Six rotating legs carry a 30 g toy insect, and this one goes on the left end of the front and the rear axle. It should look like stepping, hooked limbs as it turns at up to 440 rpm.

Take y outward from the toy's centre plane. The steel axle is 2.0 mm and ends at y = 17.6, with a straight knurl where the leg grips it and two ring grooves, 1.76 across and 0.45 wide, starting 0.8 and 1.7 mm from its end. The bearing sleeve ends at y = 13.55, and the leg also limits the axle's end float there. The body's cover reaches y = 19 from 9.4 mm above the axle upwards. The next leg turns on an axle 21.6 mm away, so stay inside y = 24. Sweep 23 to 25 mm.

A child's hand can put 7.5 N on a single limb and skid it along the floor: 45 N mm. It must spring back. 400,000 a year.

The limbs must bend under a hand and come back, and the hub must hold on steel for good. PA6 does both: it flexes without cracking, and it creeps into the axle's knurl, which takes the torque, and into its ring grooves, which keep the hub from being pulled off.

The leg is a dish about 1.7 mm thick, 23.8 mm across, with three hooks cut out of it at 120°. It opens outward, so the rim passes outside the cover while the hub stays close to the bearing. Every cut runs along the axle, so a simple mould opens that way.

The hub is 7.6 mm across and starts at y = 13.7, 0.15 off the sleeve. Its 1.93 bore grips 3.9 mm of axle and has a floor: pressed home, the axle's end sets the float. The dish alone would leave 0.2 mm over that end, so a round button thickens it to 1.1. The gate sits in a well 0.4 deep in the hub's inner face, where a pip would rub.

The part in FreeCAD (millimetres):

```python
"""Left leg. Z points outward along the axle, and Z = 0 lies at y = 17.4."""

import FreeCAD as App
import Part
from FreeCAD import Vector
from math import cos, hypot, radians, sin, tan

RIB_DRAFT = 0.6
LEAD_IN = 0.3
GATE_WELL_D, GATE_WELL = 1.5, 0.4  # a pin gate's pip stays below a running face
HUB_BORE = 1.93
LEGS = {"right": (13.7, 19.0, 1.0, -1), "left": (13.7, 17.4, 1.0, 1),
        "right middle": (14.8, 24.6, 1.09, -1), "left middle": (12.8, 22.9, 1.09, 1)}
LEG_PHASE = {-1: 26, 1: 86}  # from the top forward to a hook's tip
HUB_D, DISH_FLOOR, BORE_END, HUB_GRIP = 7.6, 0.4, 0.2, 6.0
BUTTON_D, BUTTON_H = 2.9, 0.9
DIMPLE_D, DIMPLE_R, DIMPLE_DEPTH, DIMPLE_ANGLE = 1.4, 2.5, 2.4, -26
HUB_GATE_R = 2.4
DISH_FRONT = [(3.4, DISH_FLOOR), (4.9, 0.9), (6.4, 1.9), (9.0, 4.1), (10.6, 5.7)]  # radius, height
DISH_RIM = [(11.4, 5.8), (11.9, 5.0)]
DISH_BACK = [(11.2, 3.6), (9.2, 1.8), (6.4, -0.1), (HUB_D / 2, -1.8)]
HOOK_BACK = [(-1.2, -13.0), (0.6, -11.8), (2.8, -9.5), (4.2, -6.9), (4.7, -4.5)]
HOOK_THROAT = [(5.1, -4.4), (5.1, -1.0), (5.4, 1.6), (6.3, 2.9), (7.6, 3.2), (8.8, 2.3), (9.5, 0.1), (9.6, -2.3), (9.5, -4.4)]
HOOK_TIP = [(9.7, -5.1), (10.3, -5.5), (13.2, -6.3), (9.5, -14.5)]

ORIGIN, AXLE = Vector(0, 0, 0), Vector(0, 0, 1)


def slope(angle):
    return tan(radians(angle))


def spline(points):
    curve = Part.BSplineCurve()
    curve.interpolate(points)
    return curve.toShape()


def polyline(points):
    return Part.makePolygon(points).Edges


def boss(at, d, tip, root, draft=RIB_DRAFT):
    """A round boss or core pin, d across at its tip and drafted toward its root."""
    way = 1 if root > tip else -1
    height = abs(root - tip)
    return Part.makeCone(d / 2, d / 2 + height * slope(draft), height, Vector(at[0], at[1], tip), Vector(0, 0, way))


def bore(at, d, mouth, end, lead_in=LEAD_IN):
    """A straight hole along Z with a lead-in at its mouth."""
    way = 1 if end > mouth else -1
    side = [(0, mouth), (d / 2 + lead_in * 0.6, mouth), (d / 2, mouth + way * lead_in), (d / 2, end), (0, end), (0, mouth)]
    profile = Part.Face(Part.makePolygon([Vector(r, 0, z) for r, z in side]))
    return profile.revolve(ORIGIN, AXLE, 360).translated(Vector(at[0], at[1], 0))


def gate_well(r, face, d=GATE_WELL_D):
    """The well for a pin gate, at radius r in a face that looks down."""
    return boss((r, 0), d, face + GATE_WELL, face, 10 if r else 30)


def grown(r, size):
    """A radius of a larger leg, which grows outward from the same hub."""
    edge = DISH_RIM[1][0]
    return r + max(r - HUB_D / 2, 0) * edge * (size - 1) / (edge - HUB_D / 2)


def dish_points(points, size):
    return [Vector(grown(r, size), 0, z) for r, z in points]


def hook_points(points, size, side):
    return [Vector(-side * u, v, 0).normalize() * grown(hypot(u, v), size) for u, v in points]


kind = "left"

hub_y, dish_y, size, side = LEGS[kind]
front, rim, back = (dish_points(points, size) for points in (DISH_FRONT, DISH_RIM, DISH_BACK))
hub_end, hub_r = hub_y - dish_y, HUB_D / 2 - (dish_y - hub_y + DISH_BACK[-1][1]) * slope(RIB_DRAFT)
hook_back, throat, tip = (hook_points(points, size, side) for points in (HOOK_BACK, HOOK_THROAT, HOOK_TIP))
outline = Part.Wire([
    spline(hook_back),
    Part.LineSegment(hook_back[-1], throat[0]).toShape(),
    spline(throat),
    Part.Arc(throat[-1], tip[0], tip[1]).toShape(),
    *polyline([*tip[1:], hook_back[0]]),
])
gap = Part.Face(outline).extrude(Vector(0, 0, 10)).translated(Vector(0, 0, -3))

button_r = (BUTTON_D ** 2 / 4 + BUTTON_H ** 2) / (2 * BUTTON_H)
button_top = Vector(0, 0, DISH_FLOOR + BUTTON_H)
button_edge = Vector(BUTTON_D / 2, 0, DISH_FLOOR)
button_centre = Vector(0, 0, DISH_FLOOR + BUTTON_H - button_r)
button_mid = button_centre + (button_top + button_edge - button_centre * 2).normalize() * button_r
profile = Part.Wire([
    Part.Arc(button_top, button_mid, button_edge).toShape(),
    Part.LineSegment(button_edge, front[0]).toShape(),
    spline(front),
    Part.Arc(front[-1], *rim).toShape(),
    spline([rim[1], *back]),
    *polyline([back[-1], Vector(hub_r, 0, hub_end + LEAD_IN), Vector(hub_r - LEAD_IN, 0, hub_end),
               Vector(0, 0, hub_end), button_top]),
])
wheel = Part.Face(profile).revolve(ORIGIN, AXLE, 360)
for turn in (0, 120, 240):
    wheel = wheel.cut(gap.rotated(ORIGIN, AXLE, turn))
    angle = radians(turn + DIMPLE_ANGLE + LEG_PHASE[-1] - LEG_PHASE[side])
    at = (-side * DIMPLE_R * sin(angle), DIMPLE_R * cos(angle))
    wheel = wheel.cut(boss(at, DIMPLE_D, DISH_FLOOR - DIMPLE_DEPTH, DISH_FLOOR + 0.2))
wheel = wheel.cut(gate_well(HUB_GATE_R, hub_end))
seat = max(hub_end, BORE_END - HUB_GRIP)
wheel = wheel.cut(bore((0, 0), HUB_BORE, seat, BORE_END))
if seat > hub_end:  # a long hub grips only in its depth
    wheel = wheel.cut(boss((0, 0), HUB_BORE + 1.2 * LEAD_IN, seat, hub_end))

result = wheel.removeSplitter()
Part.show(result)
```
